This shaft links the hand brake of a chain hoist to its gears, through the hollow sheave. Positions are from the sheave's gear-side end. The sheave's bore is 22 mm, 83 mm long. Two 20-tooth wheels (module 3, 25 degrees, shift -0.15, 43 mm off axis) lie from -12.1 to -1.1 mm and turn 2.5 times slower.

On the other side follow a brake hub with a 17.2 mm hexagon bore, 83.3 to 94.8 mm; a brake nut with a two-start trapezoidal thread, 16 mm, lead 8, 107.1 to 124.6 mm, which moves 2 mm inward with wear; a 4 mm stop cam with an 11.2 mm hexagon at 127.1 mm; and a 4 mm washer under an M10 castle nut with a 2.5 mm split pin. The shaft carries 100 N m, and the brake squeezes hub and nut together with 10.4 kN. 20,000 a year.

Everything on the brake side has to slide on, so the shaft steps down from 21.94 mm through a 17 mm hexagon, the 16 mm thread and an 11 mm hexagon to the M10 end. The pinion, cut in one piece with it, has 8 teeth and is 12.6 mm long, so it covers the wheels' 11 mm. Its end stops the shaft against the sheave.

Behind the pinion a neck of 19 mm, just under the 19.5 mm tooth root, lets the hob run out over 20 mm. An undercut at the foot of the large hexagon lets the shoulder be faced flat, since it takes the brake's thrust. At 16.8 mm it is the thinnest place that carries the whole torque, with a shear stress of 16 x 100,000 / (π x 16.8³) = 107 MPa. A 12.8 mm relief frees the thread's start, and the thread begins 4 mm before the nut, which covers the wear.

I make it in 16MnCr5, formed, turned, milled, hobbed and case hardened.

CAD program (CadQuery, mm):

```python
"""Drive shaft. z = 0 is the pinion's outer end, 12.7 mm before the sheave's gear-side end, and z runs toward the brake.
Names in Z_ count from the outside of the gear case instead, where the sheave's end is at 21."""

import cadquery as cq
from math import acos, cos, degrees, pi, radians, sin, tan

PLATE_T, GAP = 5, 42
Z_GEAR_PLATE = 52  # depth of the gear case
Z_GAP = Z_GEAR_PLATE + PLATE_T
Z_BRAKE_PLATE = Z_GAP + GAP
Z_BRAKE = Z_BRAKE_PLATE + PLATE_T
PINION = (8, 0.5, 32)
MODULE = 3
PRESSURE_ANGLE = 25
BACKLASH = 0.15
Z_SHAFT = 8.3
PINION_W = 12.6
SHAFT_D, NECK_D, NECK_L, RUN = 22, 19, 20, 0.06
HUB_HEX, HUB_SEAT, HUB_UNDERCUT, CAM_HEX = 17, 11.5, (16.8, 1.5), 11  # the undercut faces the shoulder that takes the brake's thrust
THREAD_D, THREAD_CORE, THREAD_LEAD, THREAD_STARTS, THREAD_GROOVE, THREAD_ANGLE = 16, 12.8, 8, 2, 2.15, 30  # stub trapezoidal thread
DISC_T = 3
HUB_FLANGE = 6
RATCHET_T = 5.8
Z_HUB = Z_BRAKE + 0.3
Z_RATCHET = Z_HUB + HUB_FLANGE + DISC_T
Z_CHANGE = Z_RATCHET + RATCHET_T + DISC_T
STOP_FLOOR = 23.5
Z_THREAD = Z_CHANGE + 2
Z_CAM = Z_CHANGE + STOP_FLOOR + 2.5
CAM_T = 4
WASHER_T = 4
Z_CASTLE = Z_CAM + CAM_T + WASHER_T
Z_SPLIT_PIN, Z_SHAFT_END = Z_CASTLE + 9.5, Z_CASTLE + 14


def polar(r, angle):
    return r * cos(radians(angle)), r * sin(radians(angle))


def turned(profile):
    """A solid of revolution about z from (diameter, z) points."""
    return cq.Workplane("XZ").polyline([(d / 2, z) for d, z in profile]).close().revolve(360, (0, 0, 0), (0, 1, 0))


def teeth(count, shift, tip_d, backlash=BACKLASH):
    """An involute gear with a tooth on +x."""
    r, alpha = MODULE * count / 2, radians(PRESSURE_ANGLE)
    base, root, tip = r * cos(alpha), r - (1.25 - shift) * MODULE, tip_d / 2
    thick = MODULE * (pi / 2 + 2 * shift * tan(alpha)) - backlash
    involute = lambda a: tan(a) - a
    half = lambda at: degrees(thick / (2 * r) + involute(alpha) - involute(acos(min(base / at, 1))))
    radii = [root + (tip - root) * k / 8 for k in range(9)]
    outline = cq.Workplane().moveTo(*polar(root, -half(root)))
    for a in [360 * k / count for k in range(count)]:
        rise, fall = ([polar(at, a + side * half(at)) for at in radii] for side in (-1, 1))
        outline = (
            outline.spline(rise[1:], includeCurrent=True)
            .threePointArc(polar(tip, a), fall[-1])
            .spline(fall[-2::-1], includeCurrent=True)
            .threePointArc(polar(root, a + 180 / count), polar(root, a + 360 / count - half(root)))
        )
    return outline.close()


def groove_width(d, side):
    """Of the brake thread at diameter d; side is 1 on the shaft and -1 in the nut."""
    return THREAD_GROOVE + side * (d - (THREAD_D + THREAD_CORE) / 2) * tan(radians(THREAD_ANGLE / 2))


def helix(d, z):
    """One turn of the brake thread's helix, from +x at height z."""
    angles = [2 * pi * k / 16 for k in range(17)]
    rise = THREAD_LEAD / (2 * pi)
    points = [cq.Vector(d / 2 * cos(a), d / 2 * sin(a), z + rise * a) for a in angles]
    tangent = cq.Vector(0, d / 2, rise)
    return cq.Edge.makeSpline(points, tangents=[tangent, tangent], parameters=angles, scale=False)


def thread_groove(inner, outer, side, z, turns):
    """A groove of the right-hand brake thread, faced a turn at a time; it starts on +x at height z."""
    profile = [(d, up * groove_width(d, side) / 2) for d, up in ((inner, -1), (outer, -1), (outer, 1), (inner, 1))]
    faces = []
    for k in range(turns):
        edges = [helix(d, z + THREAD_LEAD * k + h) for d, h in profile]
        faces += [cq.Face.makeRuledSurface(a, b) for a, b in zip(edges, edges[1:] + edges[:1])]
    for end in (z, z + THREAD_LEAD * turns):
        corners = [cq.Vector(d / 2, 0, end + h) for d, h in profile]
        faces.append(cq.Face.makeFromWires(cq.Wire.makePolygon(corners, close=True)))
    return cq.Workplane(obj=cq.Solid.makeSolid(cq.Shell.makeShell(faces)))


def tube(outside, inside, length, z=0):
    return turned([(inside, z), (outside, z), (outside, z + length), (inside, z + length)])


S_HUB, S_THREAD, S_CAM, S_END = Z_HUB - Z_SHAFT, Z_THREAD - Z_SHAFT, Z_CAM - Z_SHAFT, Z_SHAFT_END - Z_SHAFT
S_RELIEF, S_NUT, SPLIT_PIN_D = S_HUB + HUB_SEAT, S_CAM + CAM_T - 0.3, 2.5
SHAFT = [(NECK_D, PINION_W), (NECK_D, PINION_W + NECK_L), (SHAFT_D - RUN, PINION_W + NECK_L), (SHAFT_D - RUN, S_RELIEF), (THREAD_CORE, S_RELIEF),
         (THREAD_CORE, S_THREAD), (THREAD_D, S_THREAD), (THREAD_D, S_CAM), (THREAD_CORE, S_CAM), (THREAD_CORE, S_NUT), (10, S_NUT),
         (10, S_END - 1), (8, S_END), (0, S_END)]

shaft = turned([(0, PINION_W), *SHAFT]).union(teeth(*PINION).extrude(PINION_W))
for z, length, flats in ((S_HUB, HUB_SEAT, HUB_HEX), (S_CAM, S_NUT - S_CAM, CAM_HEX)):  # hexagons key the hub and the cam
    shaft = shaft.cut(
        cq.Workplane(origin=(0, 0, z)).circle(SHAFT_D).polygon(6, flats / cos(radians(30))).extrude(length)
    )
shaft = shaft.cut(tube(SHAFT_D, *HUB_UNDERCUT, S_HUB))

blank = tube(THREAD_D + 2, THREAD_CORE + 0.01, S_CAM - S_THREAD, S_THREAD)
groove = thread_groove(THREAD_CORE - 1, THREAD_D + 1, 1, S_THREAD - THREAD_LEAD, 5).intersect(blank, clean=False)
for s in range(THREAD_STARTS):
    shaft = shaft.cut(groove.rotate((0, 0, 0), (0, 0, 1), 360 * s / THREAD_STARTS), clean=False)

shaft = shaft.cut(
    cq.Workplane("XZ", origin=(0, 0, Z_SPLIT_PIN - Z_SHAFT)).circle(SPLIT_PIN_D / 2).extrude(10, both=True),
    clean=False,
)

result = shaft
```
